Design the pinion that opens and closes the two legs of a crane lifter. It turns between two facing racks, so that both legs move equally.

1. The racks are module 6, 20 degrees, 50 mm high, with pitch lines 108 mm apart.
2. An empty leg leans in its slides, and its rack can then rise by up to 6 mm at the mesh.
3. The shaft's end is 45 mm in diameter, with a 14 x 9 mm key that is 50 mm long and sunk 5.5 mm. The pinion is pushed on from below.
4. Torque is limited to 450 N m. If one leg jams, one rack takes all of it.
5. Slow running, below 10 rpm, in dusty air with little grease.
6. There is 75 mm of height for it. 12 a year.

The racks fix 18 teeth: 108 / 6. That is just enough for a standard hob to leave no undercut.

I make it 60 mm high, with 2 mm below the racks and 8 mm above. A rack that rises 6 mm then still meshes over its full height.

In a jam one tooth takes 450 N m / 54 mm = 8.3 kN. Over 50 mm of contact that bends it with about 90 MPa. Slow, dry, dusty running wears teeth rather than breaking them, so I choose 42CrMo4 and harden it.

The 45 mm bore leaves 20 mm of steel between the keyway and the tooth roots, so no hub is needed and the blank is a plain disc. The keyway is broached right through, with 0.3 mm over the key, and 1 mm chamfers at both ends lead the shaft in. The bore is ground after hardening.

The model, in CadQuery:

```python
"""Opening pinion."""

import math
import cadquery as cq

OPEN_MODULE = 6
OPEN_TEETH = 18
OPEN_FACE = 60
BACKLASH = 0.2
SHAFT_SEAT = 45
KEY_W, KEY_H, KEY_DEPTH = 14, 9, 5.5  # DIN 6885 A
KEYWAY_PLAY = 0.3
FLANK = math.radians(20)


def polar(q, a):
    return q * math.cos(a), q * math.sin(a)


def involute(a):
    return math.tan(a) - a


def gear_outline(m, teeth):
    """Involute teeth of 20 degrees with the root that a hob leaves; one tooth lies on +x."""
    r, depth, nose = m * teeth / 2, 1.25 * m, 0.2 * m
    tip = math.pi * m / 4 - depth * math.tan(FLANK) + BACKLASH / 2 - nose * math.tan(math.pi / 4 - FLANK / 2)
    root = []
    for k in range(7):
        lean = (math.pi / 2 - FLANK) * math.sin(k * math.pi / 12)
        roll = (depth - nose) * math.tan(lean)
        along, level = roll + nose * math.sin(lean), r - depth + nose * (1 - math.cos(lean))
        root.append((math.hypot(along, level), (tip - roll) / r + math.atan(along / level)))
    radii = [root[-1][0] + (r + m - root[-1][0]) * (k / 4) ** 1.5 for k in range(1, 5)]
    flank = [root[-1]]
    for q in radii:
        half_gap = (math.pi * m / 2 + BACKLASH) / (2 * r) - involute(FLANK) + involute(math.acos(r * math.cos(FLANK) / q))
        flank.append((q, half_gap))

    step = 2 * math.pi / teeth
    wp = cq.Workplane("XY").moveTo(*polar(r + m, step / 2 - flank[-1][1]))
    for k in range(teeth):
        gap = (k + 0.5) * step
        wp = (
            wp
            # down into the gap
            .spline([polar(q, gap - a) for q, a in flank[-2::-1]], includeCurrent=True)
            .spline([polar(q, gap - a) for q, a in root[-2::-1]], includeCurrent=True)
            .threePointArc(polar(r - depth, gap), polar(r - depth, gap + root[0][1]))
            # up the next tooth and over its tip
            .spline([polar(q, gap + a) for q, a in root[1:]], includeCurrent=True)
            .spline([polar(q, gap + a) for q, a in flank[1:]], includeCurrent=True)
            .threePointArc(polar(r + m, gap + step / 2), polar(r + m, gap + step - flank[-1][1]))
        )
    return wp.close()


def led_in_bore(d, length, lead=1):
    return (
        cq.Workplane("XZ")
        .polyline([
            (0, 0),
            (d / 2 + lead, 0),
            (d / 2, lead),
            (d / 2, length - lead),
            (d / 2 + lead, length),
            (0, length),
        ])
        .close()
        .revolve(360, (0, 0), (0, 1))
    )


keyway_to = SHAFT_SEAT / 2 - KEY_DEPTH + KEY_H + KEYWAY_PLAY
keyway = cq.Workplane("XY").box(keyway_to, KEY_W, OPEN_FACE, centered=(False, True, False))

result = (
    gear_outline(OPEN_MODULE, OPEN_TEETH)
    .extrude(OPEN_FACE)
    .cut(led_in_bore(SHAFT_SEAT, OPEN_FACE))
    .cut(keyway)
)
```
